Each of the four hollow legs of a 60 g toy drone needs a soft end that grips a table and softens landings, holding the leg's underside 2 mm off the ground. The leg is 10.9 mm across at the bottom, with a 1 mm thick floor and a central hole of 3.2 mm; inside, motor leads turn above that floor, about 1.5 mm up at 2 mm from the hole's middle and 0.9 mm up at 3 mm, and the piece has to go in from below by hand and stay in. That makes 200,000 a year.

Silicone suits both jobs: it is soft enough to grip, and it can be squeezed through a hole much smaller than itself. It is pressed in a simple mould, and the undercut strips out because the rubber gives.

The pad is 8.6 mm across and 2 mm high, inside the leg's outline, with a rounded lower edge. A 3.2 mm stem fills the hole through the 1 mm floor. Above it a 4.6 mm bead overlaps the hole by 0.7 mm all round, so the foot needs no glue and can be replaced.

The bead's top tapers to 2.8 mm, narrower than the hole, which lets it find its way in. It stands 1.3 mm above the floor and so stays under the leads.

CAD program (CadQuery, mm):

```python
"""Foot."""

import cadquery as cq

WALL = 1.0
FOOT_H = 2
FOOT_D, FOOT_STEM, FOOT_BEAD, BEAD_RIM, BEAD_H = 8.6, 3.2, 4.6, 0.7, 1.3

neck = FOOT_H + WALL
foot = (
    cq.Workplane("XZ")
    .polyline([(0, 0), (FOOT_D / 2 - 0.4, 0), (FOOT_D / 2, FOOT_H), (FOOT_STEM / 2, FOOT_H), (FOOT_STEM / 2, neck),
               (FOOT_BEAD / 2, neck), (FOOT_BEAD / 2, neck + BEAD_RIM), (FOOT_STEM / 2 - 0.2, neck + BEAD_H), (0, neck + BEAD_H)])
    .close()
    .revolve(360, (0, 0, 0), (0, 1, 0))
    .faces("<Z")
    .edges()
    .fillet(1.0)
)

result = foot
```
